- This link joins a robot's shoulder to its elbow.
- At each end a flange with a glued spigot, 80.44 across and 22 long, enters it. The flanges' shoulders are 237 apart and 86 across outside, and the surfaces should run on flush.
- A 3 mm pin, 6 long, fixes each spigot's angle. Both pins lie on one line along the link, 11 from each shoulder, tight in this part and sliding in the spigot.
- A wire bundle 4.3 across runs through the middle. A soft strap 18 wide goes round the outside.
- Peak load 150 Nm, bending or twisting; 110 Nm held. The tool's gripping pads are up to 980 beyond the link's middle, so tilt matters more than strength.
- Volume: 8,000 a year. Every gram here loads the shoulder.

A closed round section resists bending in any direction and twist, and leaves the middle free for wires. Drawn 6061 tube, 86 mm across with a 3 mm wall, comes close to size.

At 110 Nm over its 237 mm length it tilts by 110,000 × 237/(69,000 × 674,500) = 0.00056 rad, or 0.55 mm at the tool's pads. That is an elastic sag, which repeats. Stress at 150 Nm is only about 10 MPa.

Drawn bores vary, so both ends are bored to 80.6 mm for 23 mm. This leaves an even 0.08 mm glue line a side and 1 mm of room past the spigot. Twisting at 150 Nm shears the glue by 150,000/(2π × 40.3² × 22) = 0.7 MPa.

The pin holes are reamed to 2.98 mm, 11 mm from each faced end. Chamfers lead the spigots in.

CAD program (build123d, mm):

```python
"""Upper tube."""

import math
from build123d import *

UPPER_ARM = 425
LEAD = 0.5  # lead-in chamfer
PILOT = 0.02  # play, across, of a pin in the spigot's hole
DOWEL_FIT = 0.02
PORT_SEAM = 65.5
UPPER_R = 43
FLARE_END = 28.5
UPPER_WALL = 3
SOCKET = 22
TUBE_SKIM, LINK_PIN, UPPER_PIN, FORE_PIN = 0.3, 3, 0, 270  # both ends are bored, and a pin at UPPER_PIN clocks each bonded spigot; FORE_PIN is for the forearm's tube
UPPER_LENGTH = UPPER_ARM - 2 * (PORT_SEAM + FLARE_END)


def chamfered(corners):
    """The points of an outline whose corners (r, z, size) are chamfered."""
    points = []
    for before, here, after in zip(corners[-1:] + corners[:-1], corners, corners[1:] + corners[:1]):
        for other in (before, after) if len(here) > 2 else ():
            share = here[2] / math.dist(here[:2], other[:2])
            points.append(tuple(a + (b - a) * share for a, b in zip(here[:2], other[:2])))
        if len(here) == 2:
            points.append(here)
    return points


def section(corners):
    """Half the section of a round piece, from corners (r, z)."""
    return Face(Wire.make_polygon([(r, 0, z) for r, z in chamfered(corners)]))


def turned(corners):
    return Solid.revolve(section(corners), 360, Axis.Z)


def ring(inner, outer, z0, z1):
    return turned([(inner, z0), (outer, z0), (outer, z1), (inner, z1)])


def radial(r, angles, z):
    """Places on a cylinder, looking outward."""
    return [Rot(0, 0, a) * Pos(r, 0, z) * Rot(0, 90, 0) for a in angles]


def tube_profile(r, wall, length):
    seat, deep = r - wall + TUBE_SKIM, SOCKET + 1
    return [(r - wall, deep + TUBE_SKIM), (seat, deep), (seat, 0, LEAD), (r, 0, 0.2), (r, length, 0.2), (seat, length, LEAD), (seat, length - deep), (r - wall, length - deep - TUBE_SKIM)]


def link_pin(r, z, angle=FORE_PIN):
    """The place of a clocking pin, looking outward from radius r."""
    return radial(r, [angle], z)[0]


def pin_seat(place, tight=False):
    """The pin is tight in the outer piece and slides into the spigot."""
    return place * ring(0, (LINK_PIN + (-DOWEL_FIT if tight else PILOT)) / 2, -9, 2)


def tube_pins(r, length, angle):
    return [link_pin(r, z, angle) for z in (SOCKET / 2, length - SOCKET / 2)]


r = UPPER_R
wall = UPPER_WALL
length = UPPER_LENGTH
angle = UPPER_PIN

with BuildPart() as part:
    revolve(section(tube_profile(r, wall, length)), Axis.Z)
    add([pin_seat(place, True) for place in tube_pins(r, length, angle)], mode=Mode.SUBTRACT)

result = part.part
```
